This plate carries the docking slide of a wafer-pod opener, in a clean room; 400 a year. Datum: wall face, middle, top face; points are (aside, forward), mm. The load is 150 N at (0, 236), moving 70 toward the wall. Wall screws M6 at 0 and ±120, dowels 5 at ±60, all 7.5 down. Brackets 12 thick stand below at ±172, tapped M5 at 35, 125 and 215 forward. On top: rails 15 wide, 240 long, at (±95, 201), M3 every 40, the left one against 4 mm pins; stop blocks at (0, 68.5) and (0, 333.5), M5 at ±11; cover pillars M4 at (±148, 116 and 296); sensors at (-125.6, 162 and 238), M3 at ±9.5. Below, a cylinder block: M5 at (±15, 312). Side posts, M5, meet it 169.8 out, at 353 and 367. Parts hanging from the slide sweep ±56, from 120 to 284 forward. Tubes and cables are held by P-clips below, M4 at (106 and -124.5, 280), and by tie mounts, M3: below at (-140, 90 and 190), (-158, 315) and (150, 280), on top at (-140, 100), (-152, 180) and (-90 and -10, 12).

Rails, wall and posts all refer to this plate, so it is one piece of 6061-T6, milled from both faces, with the edge holes made in a jig, and anodised.

It is 15 mm thick: an M6 thread in the rear edge keeps 4.5 mm of metal above and below. It is 356 mm wide over the brackets and 375 deep, and steps in to 339.6 at the front, where the posts sit against its sides.

A window 124 x 190 mm lets the hanging parts travel, with 6 mm to spare at each side and 7 at the front. Four smaller windows lie beyond the rails' ends, so both rails rest on unbroken metal. Together the windows take out about 1.7 of 5.4 kg.

Bracket and cylinder-block screws are counterbored from above, out of the slide's way. Two pressed pins beside the left rail set its line; the right one follows the carriages.

The part in CadQuery (millimetres):

```python
"""Base plate. x runs aside, y toward the wall and z up; the wall face lies at y = 236, the top face at z = -86."""

import cadquery as cq

SIDES = (-1, 1)


def grid(us, vs):
    return [(u, v) for u in us for v in vs]


def pair(half, middle=0):
    return (middle - half, middle + half)


def row(count, pitch, middle=0):
    return [middle + pitch * (k - (count - 1) / 2) for k in range(count)]


def around(centres, offsets):
    return [(u + du, v + dv) for u, v in centres for du, dv in offsets]


PITCH = {3: 0.5, 4: 0.7, 5: 0.8, 6: 1}
CLEAR = {5: 5.5}
COUNTERBORE = {5: 10}
SINK = {5: 5.5}
SHEET = 1.2  # covers
PIN_GRIP = 0.02
LEAD_IN = 0.5
DOWEL_D = 5
DOWEL_IN = 11
RAIL_PIN_D = 4
RAIL_PIN_IN = 7
DOCK_STROKE = 70
POD_FACE = 166  # SEMI E62: the door's face before the wafers' axis
BULKHEAD_T = 15
FACE_Y = -BULKHEAD_T
BODY_X = 183
STAGE_Y = FACE_Y - POD_FACE - DOCK_STROKE
STAGE_BACK = FACE_Y - STAGE_Y
DECK_Z = SHEET - 21
HOOD_SCREWS, HOOD_PILLAR = grid(pair(148), (-60, 120)), 65
BASE_Z, BASE_T, BASE_X = DECK_Z - SHEET - HOOD_PILLAR, 15, 178
BASE_UNDER = BASE_Z - BASE_T
BASE_MID = BASE_Z - BASE_T / 2
BASE_WINDOWS = [((0, 62), (-55, 135)), ((30, 155), (168, 212)), ((30, 150), (-127, -97))]  # right half
BASE_SCREWS, BASE_DOWELS = grid([0], row(3, 120)), grid([0], pair(60))
GUSSET_X = 172
GUSSET_TOP_Y = row(3, 90, 111)
POST_T, POST_Y, POST_W = 12, -124, 30
POST_X = BODY_X - SHEET - POST_T / 2
POST_HOLES = pair(7)
RAIL_W, RAIL_PITCH = 15, 40
RAIL_PIN_ASIDE = (RAIL_W + RAIL_PIN_D) / 2
FORK_HOLES = grid(pair(9.5), [0])
FLAG_W = 8
SADDLE_X, SADDLE_Y = 125, 80
DOCK_RAIL_X = 95
DOCK_RAILS = grid(pair(DOCK_RAIL_X), [DOCK_STROKE / 2])
DOCK_RAIL_SCREWS = around(DOCK_RAILS, grid([0], row(6, RAIL_PITCH)))
DOCK_RAIL_PINS = around(DOCK_RAILS[:1], grid([RAIL_PIN_ASIDE], pair(100)))
DOCK_SHOULDER_Y = -81
DOCK_BLOCK_T = 10
DOCK_BLOCK_HOLES = pair(15)
DOCK_BLOCK_SCREWS = grid(DOCK_BLOCK_HOLES, [DOCK_SHOULDER_Y + DOCK_BLOCK_T / 2])
STOP_T = 15
STOP_REACH = 10
STOP_HOLES = grid(pair(11), [0])
STOPS = grid([0], pair(SADDLE_Y + DOCK_STROKE / 2 + STOP_REACH + STOP_T / 2, DOCK_STROKE / 2))
DOCK_TRIPS = (2, DOCK_STROKE - 0.1)
DOCK_SENSORS = [(-SADDLE_X - SHEET / 2, trip + side * FLAG_W / 2) for side, trip in zip(SIDES, DOCK_TRIPS)]
HANGER_Y = -44
CLIP_REACH = 8
CLIP_TAP = 8
CLAMP_TUBES_D, CABLE_D = 8, 5  # diameters of the bundles in the P-clips
TIE_MOUNT_TAP = 6
STAGE_TUBES_X = 118
LOOM_X = -140
SLACK_CLIP_Y, SLACK_CABLE_X = STAGE_Y + HANGER_Y, -135

CLIP_SCREWS = [  # P-clips; here and for the tie mounts, y counts from 15 behind the wall face
    (STAGE_TUBES_X - CLAMP_TUBES_D / 2 - CLIP_REACH, SLACK_CLIP_Y),
    (SLACK_CABLE_X + CABLE_D / 2 + CLIP_REACH, SLACK_CLIP_Y),
]
TIE_MOUNTS_BELOW = grid([LOOM_X], (-205, -105)) + [(-158, -330), (150, SLACK_CLIP_Y)]
TIE_MOUNTS_ABOVE = [(LOOM_X, -115), (-152, -195)] + grid((-90, -10), [-27])


def drill(part, face, points, d, depth):
    return part.copyWorkplane(face).pushPoints(points).hole(d, depth)


def tap(part, face, points, m, depth):
    """Blind tapped holes; the core hole runs three pitches deeper."""
    part = drill(part, face, points, m, depth)
    return drill(part, face, points, m - PITCH[m], depth + 3 * PITCH[m])


def lead_in(part, face, points, d):
    cone = cq.Solid.makeCone(d / 2 + LEAD_IN, d / 2, LEAD_IN, cq.Vector(0, 0, 0), cq.Vector(0, 0, -1))
    return part.copyWorkplane(face).pushPoints(points).cutEach(lambda loc: cone.moved(loc), True)


def ream(part, face, points, d, depth):
    part = drill(part, face, points, d, depth)
    return lead_in(part, face, points, d)


def pin_seat(part, face, points, d, depth):
    """Blind seats for pins that are pressed in so deep; the drilled hole runs on under the reamer."""
    part = ream(part, face, points, d - PIN_GRIP, depth + 0.5)
    return drill(part, face, points, d - 0.2, depth + 1.5)


def counterbore(part, face, points, m):
    return part.copyWorkplane(face).pushPoints(points).cboreHole(CLEAR[m], COUNTERBORE[m], SINK[m])


neck, front, step = POST_X - POST_T / 2, POST_Y - POST_W / 2, POST_Y + POST_W / 2 + 8
right = [(neck, front), (neck, step), (BASE_X, step), (BASE_X, STAGE_BACK)]
plate = (
    cq.Workplane("XY", origin=(0, 0, BASE_UNDER))
    .polyline(right + [(-x, y) for x, y in reversed(right)])
    .close()
    .extrude(BASE_T)
    .edges("|Z")
    .filter(lambda e: abs(abs(e.Center().x) - neck) < 0.01 and abs(e.Center().y - step) < 0.01)
    .fillet(6.5)
)

# a window that starts at the middle runs right across
for (near, far), (v0, v1) in BASE_WINDOWS:
    for u0, u1 in [(near, far), (-far, -near)] if near else [(-far, far)]:
        plate = plate.cut(
            cq.Workplane("XY", origin=((u0 + u1) / 2, (v0 + v1) / 2, BASE_UNDER))
            .rect(u1 - u0, v1 - v0)
            .extrude(BASE_T)
            .edges("|Z")
            .fillet(10)
        )

top = cq.Workplane("XY", origin=(0, 0, BASE_Z))
under = cq.Workplane(cq.Plane((0, 0, BASE_UNDER), (1, 0, 0), (0, 0, -1)))  # its y runs to the front
back = cq.Workplane("ZX", origin=(0, STAGE_BACK, BASE_MID))

plate = tap(plate, top, DOCK_RAIL_SCREWS + around(DOCK_SENSORS, FORK_HOLES), 3, 8)
plate = plate.copyWorkplane(top).pushPoints(HOOD_SCREWS).hole(4)
plate = plate.copyWorkplane(top).pushPoints(around(STOPS, STOP_HOLES)).hole(5)
plate = counterbore(plate, top, grid(pair(GUSSET_X), GUSSET_TOP_Y), 5)
plate = counterbore(plate, top, DOCK_BLOCK_SCREWS, 5)
plate = tap(plate, back, BASE_SCREWS, 6, 14)
plate = pin_seat(plate, back, BASE_DOWELS, DOWEL_D, DOWEL_IN)
plate = pin_seat(plate, top, DOCK_RAIL_PINS, RAIL_PIN_D, RAIL_PIN_IN)
plate = tap(plate, under, [(x, STAGE_Y - y) for x, y in CLIP_SCREWS], 4, CLIP_TAP)
plate = tap(plate, under, [(x, STAGE_Y - y) for x, y in TIE_MOUNTS_BELOW], 3, TIE_MOUNT_TAP)
plate = tap(plate, top, [(x, y - STAGE_Y) for x, y in TIE_MOUNTS_ABOVE], 3, TIE_MOUNT_TAP)
for side in SIDES:
    cheek = cq.Workplane(cq.Plane((side * neck, POST_Y, BASE_MID), (0, 1, 0), (side, 0, 0)))
    plate = tap(plate, cheek, grid(POST_HOLES, [0]), 5, 12)

result = plate
```
